A pump rotor presses silicone tubes with four rolling steel needles, 2.5 mm thick, evenly spaced on a 10 mm radius. A disc at each end of the rotor carries the needles' ends, and a third one supports their middle. We want the end disc, one design for both ends.

From the rotor's middle, along its axis: the needles end at 37 mm, and the disc's centre belongs at 36 mm. There the shaft, 7.95 mm thick, has a flat 4 mm long and 3.5 mm from the axis. The pump's frame begins at 44 mm. A beam passes beside the rotor, 16 mm from the axis.

The needles turn in dry bushes, 4.5 mm outside and 5 mm long. A pressed needle carries 71 N, of which an end disc takes a quarter at most, 18 N. Turning the rotor takes up to 0.25 N m, shared by the three discs. The disc gets wet with reagent and ethanol. 1000 a year.

The load is small: 18 N on a bush of 2.5 x 5 mm is 1.4 MPa. So the disc can be acetal, turned from bar, which ethanol does not harm.

- At 30 mm diameter it passes the beam with 1 mm to spare. It stands 3.75 mm above the needles' pressing edges, so the tubes stay between the discs.
- It is 8 mm thick. Four reamed seats, 4.5 mm wide and 5.5 mm deep, take the bushes and leave a 2.5 mm floor. The floors catch the needles endwise, with 0.5 mm of play at each end.
- The M3 set screw enters from the rim at mid-thickness, 45° from the nearest needles, where the material is whole. Rim to bore is 11 mm, so a 10 mm screw gets over 9 mm of thread, which plastic needs.
- The disc is symmetrical about that screw. Turned round, it serves the other end.

CAD program (OpenSCAD, mm):

```openscad
// End disc, about its own centre, which belongs 36 mm from the rotor's middle.
// The seats open on +z, toward that middle.

$fn = 96;

SHAFT_D = 8;
DISC_D = 30;
DISC_T = 8;
CHAMFER = 0.5;
NEEDLES = 4;
NEEDLE_R = 10;
NEEDLE_SEAT = 5.5;
NEEDLE_BUSH_D = 4.5;
SIDE_HOLE_D = 3;
eps = 0.01;

module chamfered_disc(d, t, c) {
    hull() {
        cylinder(d = d, h = t - 2 * c, center = true);
        cylinder(d = d - 2 * c, h = t, center = true);
    }
}

difference() {
    chamfered_disc(DISC_D, DISC_T, CHAMFER);

    cylinder(d = SHAFT_D, h = DISC_T + 2 * eps, center = true);

    // seats of the bushes that the needles roll in
    for (i = [0 : NEEDLES - 1])
        rotate([0, 0, (i + 0.5) * 360 / NEEDLES])
            translate([NEEDLE_R, 0, DISC_T / 2 - NEEDLE_SEAT])
                cylinder(d = NEEDLE_BUSH_D, h = NEEDLE_SEAT + eps);

    // radial hole from the rim into the shaft's bore
    rotate([0, 90, 0])
        cylinder(d = SIDE_HOLE_D, h = DISC_D / 2 + eps);
}
```
